- Links the front and rear lift cranks of a mower deck, so that both turn by the same angle.
- Ball centres: 416 mm apart.
- At each end, a bought rod end with a female M10 thread 20 mm deep; its face is 43 mm from the ball's centre. A 5 mm lock nut goes against it.
- The length must be adjustable by a few millimetres at assembly, to level the deck.
- Pull: 1 kN from the deck's weight.
- Push: 3.2 kN, if the deck is lowered onto a stump and both actuators act through one rod.
- Free space round the axis: 30 mm diameter, but only 22 mm where the rod passes the nut on the actuator's rear pin, with the deck at its lowest.
- Grass, water and vibration. Yearly need: 1,200.

Push governs here, since a slender rod buckles long before it tears. A 12 mm bar over 416 mm carries π² × 210,000 × 1,018 / 416² = 12.2 kN, nearly four times the load. A 10 mm bar would drop that to 5.9 kN.

The rod is 362 mm long, with each end turned down and threaded M10 for 30 mm. That length holds 16 mm in the rod end, 5 mm of nut and the thread's run-out, and leaves some thread for adjustment. Half a turn of a rod end changes the length by 0.75 mm. On the M10 stress area, 3.2 kN gives 55 MPa, so plain C45 bright bar is enough. Only the ends are machined; the middle stays as drawn. A 1 mm chamfer starts each thread.

The model, in FreeCAD:

```python
"""Tie rod."""

import FreeCAD as App
import Part
from FreeCAD import Vector

PIVOT_X = (396, -20)
TIE_D = 12
TIE_THREAD = 30
ROD_END_H = 43
ROD_END_ENGAGED = 16
TIE_LENGTH = PIVOT_X[0] - PIVOT_X[1] - 2 * (ROD_END_H - ROD_END_ENGAGED)

body_length = TIE_LENGTH - 2 * TIE_THREAD
rod = Part.makeCylinder(TIE_D / 2, body_length, Vector(0, 0, -body_length / 2))
thread = Part.makeCylinder(10 / 2, TIE_LENGTH, Vector(0, 0, -TIE_LENGTH / 2))  # M10
rod = rod.fuse(thread).removeSplitter()
end_edges = [e for e in rod.Edges if abs(e.CenterOfMass.z) > TIE_LENGTH / 2 - 0.01]
rod = rod.makeChamfer(1, end_edges)

result = rod
Part.show(result)
```
